This is the pressure hull of a towed underwater camera, 60 a year, for 7.5 bar of seawater outside and 2 kN of tow pull. Lengths in mm run aft from its front end, angles from the top: a 167.1 socket covers the first 11; a 148.8 bulkhead stops with its rear face at 75; a 148.9 tray seat stops with its front face at 385; the rear cap lands on the end at 445, with seals for a 149 bore at 416 and 423, a 150.9 step over the last 15 and six M4 screws at 437.5. Sealed 13.9 lamp bolts enter from inside at 47 (±45°, ±90°), and an M16 cable entry with a 16 × 2 O-ring at 323 on top. Outer pieces fit a 168.3 diameter on 4 mm dowels: fins at 270 and 400 (±40°, ±90°), legs at 40 and 390 (±142°), tow fitting at 91 and 165, cable entry at 343 (both 0°).

Standard 6 inch PVC pipe with an 11 mm wall already has the outside diameter that the neighbours need, and outer pieces can be cemented to it. It is sawn, turned and bored at both ends, then drilled.

Bores of 149 mm give bulkhead, tray seat and seals a true face and leave shoulders where the two inner pieces stop. The wall there is 9.65 mm: hoop stress is 0.75 × 84.15/9.65 = 6.5 MPa, and a long tube this thin would buckle near 16 bar.

The rear bore opens to 151 mm, so the cap's O-rings pass the screw holes untouched and then climb a 15° ramp. The lamp ports flare inward for the same reason, since their bolts come from inside. The cable entry gets a 30 mm spot face with a seal recess. Dowel holes are blind, 5 mm deep, and leave at least 4.6 mm of wall.

The model, in CadQuery:

```python
"""Hull tube: z runs aft from its front end, and x points to its top.

HULL_FRONT, HULL_REAR, COLLAR_REAR and all names in _Y or _YS count from a datum 27 mm ahead of that end.
"""

import math
import cadquery as cq

HULL_D, HULL_WALL = 168.3, 11  # the least wall: pipe comes up to 12.3 thick and a little oval, so what fits it closely lies on a turned face
HULL_R = HULL_D / 2
HULL_IN = HULL_R - HULL_WALL
HULL_FRONT, HULL_REAR = 27, 472
HULL_L = HULL_REAR - HULL_FRONT
HULL_SPIGOT_D, FRONT_BORE = 167, 149  # turned for the dome seat, and for bulkhead and lamp washers
LEAD = 0.8  # lead-in on bores and spigots
SEAL_RAMP = 15  # degrees, of the cones that O-rings climb
COLLAR_REAR = 38
CAP_STEP = 15
CAP_SEAL_BORE, CAP_STEP_BORE = 149, 151  # the thinnest and most oval pipe, 148 inside, still cleans up; the seals pass the screw holes in the wider step
CAP_SCREWS = 6
CAP_SCREW_Y = 464.5
FIN_ANGLES = (40, -40, 90, -90)
FIN_Y = 257
FIN_DOWELS = (40, 170)  # from the root's front
SKID_ANGLES = (142, -142)
LEG_YS = (56, 406)
DOWEL_D, DOWEL_L, DOWEL_OFFSET = 4, 10, 11
LAMP_ANGLES = (45, -45, 90, -90)
ENTRY_Y = 74
ENTRY_D = 14
ENTRY_RAMP, ENTRY_CONE = 2, 14  # lead-in of the hull's port: its length, and the flank of a 76 degree dovetail cutter
SLEEVE_Y = 78
FITTING_DOWELS = (40, 114)  # aft of SLEEVE_Y, the mouth of the tow fitting's cable sleeve
MAIN_Y = 350
MAIN_HOLE = 16.2
MAIN_FACE_R = HULL_R - 1.5
MAIN_FACE_D = 30
MAIN_SEAL_D = 21.2
SEAL_RECESS = 1.5
MAIN_DOWEL = 20
BULKHEAD_Y = 92
BULKHEAD_T = 10
REST_Y = 412
TRAY_Y = BULKHEAD_Y + BULKHEAD_T
CLEARANCE = {2.5: 2.9, 3: 3.4, 4: 4.5, 5: 5.5, 6: 6.6}
COUNTERSINK = {3: 6.8, 4: 9}


def tan(degrees):
    return math.tan(math.radians(degrees))


def spaced(count, first=0):
    return [first + 360 * k / count for k in range(count)]


def radial(angle, radius, z):
    """A place on a round piece, with its z pointing outward."""
    x, y = math.cos(math.radians(angle)), math.sin(math.radians(angle))
    return cq.Workplane(cq.Plane(origin=(radius * x, radius * y, z), xDir=(0, 0, -1), normal=(x, y, 0)))


LEG_PINS = [(a, y + DOWEL_OFFSET) for a in SKID_ANGLES for y in LEG_YS]
FIN_PINS = [(a, FIN_Y + y) for a in FIN_ANGLES for y in FIN_DOWELS]
FITTING_PINS = [(0, SLEEVE_Y + y) for y in FITTING_DOWELS]
CAP_RAMP = (CAP_STEP_BORE - CAP_SEAL_BORE) / 2 / tan(SEAL_RAMP)

front, spigot, seal, step = FRONT_BORE / 2, HULL_SPIGOT_D / 2, CAP_SEAL_BORE / 2, CAP_STEP_BORE / 2
collar, bulkhead, rest = COLLAR_REAR - HULL_FRONT, TRAY_Y - HULL_FRONT, REST_Y - HULL_FRONT
hull = (
    cq.Workplane("XZ")
    .polyline([
        (front + LEAD, 0), (spigot - LEAD, 0), (spigot, LEAD), (spigot, collar), (HULL_R, collar), (HULL_R, HULL_L), (step + LEAD, HULL_L), (step, HULL_L - LEAD),
        (step, HULL_L - CAP_STEP), (seal, HULL_L - CAP_STEP - CAP_RAMP), (seal, rest), (HULL_IN, rest), (HULL_IN, bulkhead), (front, bulkhead), (front, LEAD),
    ])
    .close()
    .revolve(360, (0, 0, 0), (0, 1, 0))
)

entry = (
    cq.Workplane("XZ", origin=(front + ENTRY_RAMP, 0, ENTRY_Y - HULL_FRONT))
    .polyline([
        (-2 * ENTRY_RAMP, 0), (-2 * ENTRY_RAMP, ENTRY_D / 2 + 2 * ENTRY_RAMP * tan(ENTRY_CONE)),
        (0, ENTRY_D / 2), (HULL_WALL, ENTRY_D / 2), (HULL_WALL, 0),
    ])
    .close()
    .revolve(360, (0, 0, 0), (1, 0, 0))
)
for a in LAMP_ANGLES:
    hull = hull.cut(entry.rotate((0, 0, 0), (0, 0, 1), a))

main = radial(0, MAIN_FACE_R, MAIN_Y - HULL_FRONT)
hull = hull.cut(main.circle(MAIN_FACE_D / 2).extrude(3))
hull = hull.copyWorkplane(main).pushPoints([(0, 0)]).cboreHole(MAIN_HOLE, MAIN_SEAL_D, SEAL_RECESS, HULL_WALL + 2)

for a, y in [(0, MAIN_Y + MAIN_DOWEL)] + LEG_PINS + FIN_PINS + FITTING_PINS:
    hull = hull.copyWorkplane(radial(a, HULL_R, y - HULL_FRONT)).pushPoints([(0, 0)]).hole(DOWEL_D, DOWEL_L / 2)

for a in spaced(CAP_SCREWS):
    hull = (
        hull.copyWorkplane(radial(a, HULL_R + 1, CAP_SCREW_Y - HULL_FRONT))
        .pushPoints([(0, 0)])
        .cskHole(CLEARANCE[4], COUNTERSINK[4] + 2, 90, HULL_WALL + 3)
    )

result = hull
```
